Two of these arms carry the ball-lifting wedge of a soccer robot, one at each end. Datum: the hinge axis; y back, z up, wedge at rest.

- Hinge: a pressed bronze bush, 10.04 mm outside, 4.5 mm long. Side room is 4.7 mm.
- Wedge: 2.5 mm pins at (5.4, −35.1) and (5.4, −28.1), standing out 4 mm; M2 screw at (5.4, −31.6). The arm must slip off by hand. Sole at z −37.6; a rest pad touches the back at y 8.1.
- Swing: 25° forward. A buffer must then stop it squarely. The buffer's top is 14 mm long, centred at (25.5, 0), and rises 15° toward the back.
- A 16 mm gearhead lies at (5.25, 16.2), in a shroud whose lower edge runs back at z 9.6 as far as y 8.6, then rises backward at 45°; keep clear of both.
- Return spring: 2 mm pin at (6, −8.6), left side only.
- Loads: about 970 N at the hinge in a chip; 600 N at the buffer when the ball is missed.
- 24 a year.

Everything here lies in one plane, so the lever is a flat 4.5 mm profile of 7075-T6. Outline, eye and pin holes are milled in one set-up. It has no handed features, so one piece serves both sides; the right one just leaves the spring's hole empty.

The eye has a 6.8 mm radius, which puts 1.8 mm of metal round the bush. The leg below is 5.4 mm wide. A missed ball bends it to an estimated 450 MPa, close to yield and still to be tested.

A tail reaches back over the buffer. Its face slopes 40° at rest, so after 25° of swing it lies at the buffer's own 15° and lands flat.

The pin holes are 2.52 mm, a slip fit. The upper one is a slot 0.2 mm longer, so spacing errors don't bind. Only about 1 mm of metal remains between pins and screw hole, and this foot will wear first.

CAD program (build123d, mm):

```python
"""Lever. One piece for both sides; only the left one uses the spring's hole. It slips off the wedge's pins when the ball's roller, which turns on the hinge axis, is changed.

Drawn in side view: X is the brief's y, Y its z, and Z runs through the thickness. The hinge axis is not the origin but stands at ROLLER, (6.5, 37.6).
"""

from functools import cache
from math import cos, radians, sin, tan
from build123d import *

def polar(centre, radius, angle):
    """The point at that radius and angle from a centre."""
    return centre[0] + radius * cos(radians(angle)), centre[1] + radius * sin(radians(angle))


SMALL, MEDIUM, SCREW = 1.6, 2, 2.5  # screw sizes; the lever takes only the M2, between its pins
CLEARANCE = {SMALL: 1.8, MEDIUM: 2.2, SCREW: 2.8}
PIN_SLIP = 0.02
LEAD = 0.3  # lead-in chamfers
ROLLER = (6.5, 37.6)
WEDGE_SWING = 25
WEDGE_TIP = (-0.4, 0)
LEVER_T, LEVER_FRONT, LEVER_BACK, EYE_R, LEVER_SWEEP = 4.5, 9.2, 14.6, 6.8, 9
LEVER_Y = (LEVER_FRONT + LEVER_BACK) / 2
LEVER_PINS = [(LEVER_Y, 2.5), (LEVER_Y, 9.5)]
LEVER_PIN_D = 2.5
LEVER_SCREW = (LEVER_Y, 6)
LEVER_PIN_FLOAT = 0.2
TAIL_ROOT, TAIL_FACE, TAIL_TIP = 28, (9.5, 7.7), 2.6  # where the tail leaves the leg; its face before and behind the buffer's middle; its tip
TAIL_BACK = [(22.5, 50.3, 3), (17.3, ROLLER[1] + EYE_R, 8)]  # clears gearhead and shroud until the wedge is 6 degrees behind its rest
TAIL_BLEND = 6
BUSH_D = 10
ANCHOR = (12.5, 29)
ANCHOR_D = 2
BUFFER_Y = 32
BUFFER_Z = 29.6
BUFFER_H = 8
BUFFER_SLOPE = 15


class Bore(BasePartObject):
    """A stepped hole down the local Z axis: (diameter, depth) pairs, with a lead-in and a drill's point if asked."""

    def __init__(self, *steps, lead=0, point=False):
        rim, top = [(0, 0)] + [(steps[0][0] / 2 + lead, 0)] * bool(lead), lead
        for d, depth in steps:
            rim += [(d / 2, -top), (d / 2, -depth)]
            top = depth
        rim.append((0, -top - point * d / 2 / tan(radians(70))))
        section = Face(Wire.make_polygon([(r, 0, z) for r, z in rim]))
        super().__init__(Solid.revolve(section, 360, Axis.Z), mode=Mode.SUBTRACT)


def top(z, *points):
    """Places on a face that looks along +Z."""
    return Locations(*[Pos(*p, z) for p in points])


def under(z, *points):
    """Places on a face that looks along -Z."""
    return Locations(*[Pos(*p, z) * Rot(X=180) for p in points])


def nearest(sketch, point):
    return sketch.vertices().sort_by_distance((*point, 0))[0]


def rounded(corners):
    """A polygon from corners (x, y, radius)."""
    with BuildSketch() as sketch:
        Polygon(*[c[:2] for c in corners], align=None)
        for x, y, radius in corners:
            if radius:
                fillet(nearest(sketch, (x, y)), radius)
    return sketch.sketch


def oblong(centre, between, width):
    """An upright slot."""
    with BuildSketch() as sketch:
        with Locations(centre):
            SlotCenterToCenter(between, width, rotation=90)
    return sketch.sketch


@cache
def lever_outline():
    """At the end of the wedge's swing, the tail's face lies flat on the buffer."""
    middle = (Pos(ROLLER) * Rot(Z=WEDGE_SWING) * Pos(BUFFER_Y - ROLLER[0], BUFFER_Z + BUFFER_H - ROLLER[1])).position
    slope = WEDGE_SWING + BUFFER_SLOPE
    knee, tip = polar(tuple(middle), -TAIL_FACE[0], slope), polar(tuple(middle), TAIL_FACE[1], slope)
    tail = [(LEVER_BACK, TAIL_ROOT, TAIL_BLEND), (*knee, TAIL_BLEND), (*tip, 0.5), (*polar(tip, TAIL_TIP, slope + 90), 1.5), *TAIL_BACK]
    with BuildSketch() as sketch:
        add(rounded([(LEVER_FRONT, WEDGE_TIP[1], 0), (LEVER_BACK, WEDGE_TIP[1], 0), *tail, (ROLLER[0], ROLLER[1] + EYE_R, 0), (LEVER_FRONT, ROLLER[1], 0)]))
        with Locations(ROLLER):
            Circle(EYE_R)
        fillet(nearest(sketch, (LEVER_FRONT, ROLLER[1] - EYE_R)), LEVER_SWEEP)
    return sketch.sketch


def lever_slot():
    """The upper pin floats toward the lower one."""
    return oblong(LEVER_PINS[1], LEVER_PIN_FLOAT, LEVER_PIN_D + PIN_SLIP)


with BuildPart() as part:
    extrude(lever_outline(), LEVER_T, dir=(0, 0, 1))
    for d, centre in ((BUSH_D, ROLLER), (LEVER_PIN_D + PIN_SLIP, LEVER_PINS[0])):
        with top(LEVER_T, centre):
            Bore((d, LEVER_T), lead=LEAD)
        with under(0, centre):
            Bore((d, LEVER_T), lead=LEAD)
    extrude(lever_slot(), LEVER_T, dir=(0, 0, 1), mode=Mode.SUBTRACT)
    with top(LEVER_T, LEVER_SCREW):
        Bore((CLEARANCE[MEDIUM], LEVER_T))
    with top(LEVER_T, ANCHOR):
        Bore((ANCHOR_D, LEVER_T))

result = part.part
```
